- Rear one of two upright plates that hold a plough disc's swinging arm between them.
- Datum: underside of the horizontal plate above, at the leg's centre. That plate is 12.7 mm thick, has a 40.5 × 13.2 mm slot centred 40.25 mm behind that point, and must stay flush on top.
- Pivot: M16 bolt, 62 mm inward and 352 mm down.
- Lock: M12 bolt, 93 mm from the pivot. The arm has three holes for it above the pivot, 11 degrees apart. Leans of 12, 16 and 20 degrees are wanted, with the arm's top outward.
- A bought M16 screw must stand in the arm's pocket, 48 mm from the pivot on the line of the 16 degree lean.
- The pair carries up to 3 kN in its plane, about 590 mm below the datum, and up to 1.3 kN across.
- Wet soil; 600 a year.

The large force lies in the cheek's own plane, so a flat plate on edge suits it. I laser-cut it from 12.7 mm S355. Near the top it is about 125 mm wide, less a 44 mm window, and half the leg's moment there, 3 kN × 540 mm / 2 = 810 N m, gives about 26 MPa. Across the plate it is much weaker, and a hard snag will bend it there.

A 40 × 10 mm tab on top drops into the slot and sets the cheek for welding, 2.7 mm short of the upper face.

The lock holes are 15 degrees apart, centred on the 16 degree lean. Against the arm's 11 degrees, each pair of holes meets 4 degrees from the next, which gives the three leans. Neighbouring holes keep 12 mm of metal between them.

Pivot and lock holes are 16.27 and 12.3 mm, close because the bolts work as pins. They are drilled in line after welding. The hole between them is tapped M16 for the stop screw, with about six threads in the plate.

The part in CadQuery (millimetres):

```python
"""Rear cheek, lying flat: x runs outward along the leg, and y up from the underside of the plate above."""

from math import cos, radians, sin
import cadquery as cq

THICK = 12.7
CLOSE_M12, CLOSE_M16 = 12.3, 16.27  # for bolts that work as pins; the larger is a 41/64 inch drill
PIVOT = (-62, -352)  # along the leg, and below the plate above
TILT, LOCK_RADIUS, CHEEK_STEP = 16, 93, 15
TAB = (40, 10)
CHEEK_OUTLINE = [(-67, 0), (-68, -50, 300), (-52, -168, 300), (-92, -295, 300), (-99, -385, 33), (-36, -388, 33),
                 (-12, -304, 200), (52, -212, 130), (59, 0)]
CHEEK_WINDOW = [(-30, -44, 6), (-17, -150, 250), (-32, -272, 3), (6, -165, 200), (14, -44, 6)]
POCKET_Z = 48
STOP_SCREW = (16, 25)  # in the rear cheek
STOP_AT = (PIVOT[0] + POCKET_Z * sin(radians(TILT)), PIVOT[1] + POCKET_Z * cos(radians(TILT)))


def outline(corners):
    """A sketch from corners (x, y), rounded where a radius follows."""
    points = [corner[:2] for corner in corners]
    sketch = cq.Sketch().polygon(points + points[:1])
    for x, y, *radius in corners:
        if radius:
            sketch.reset().vertices(cq.selectors.NearestToPointSelector((x, y, 0))).fillet(*radius)
    return sketch.reset()


def lock_holes(step, at=(0, 0), lean=0):
    """Three places on an arc above the pivot, so many degrees apart."""
    return [(at[0] + LOCK_RADIUS * sin(radians(lean + turn)), at[1] + LOCK_RADIUS * cos(radians(lean + turn))) for turn in (-step, 0, step)]


def make_cheek():
    window = cq.Workplane("XY").placeSketch(outline(CHEEK_WINDOW)).extrude(THICK)
    return (
        cq.Workplane("XY")
        .placeSketch(outline(CHEEK_OUTLINE))
        .extrude(THICK)
        .union(cq.Workplane("XY").box(*TAB, THICK, centered=(True, False, False)))
        .cut(window)
        .faces(">Z")
        .workplane(origin=(0, 0, THICK))
        .pushPoints([PIVOT])
        .hole(CLOSE_M16)
        .pushPoints(lock_holes(CHEEK_STEP, PIVOT, TILT))
        .hole(CLOSE_M12)
    )


result = make_cheek().pushPoints([STOP_AT]).hole(STOP_SCREW[0])
```
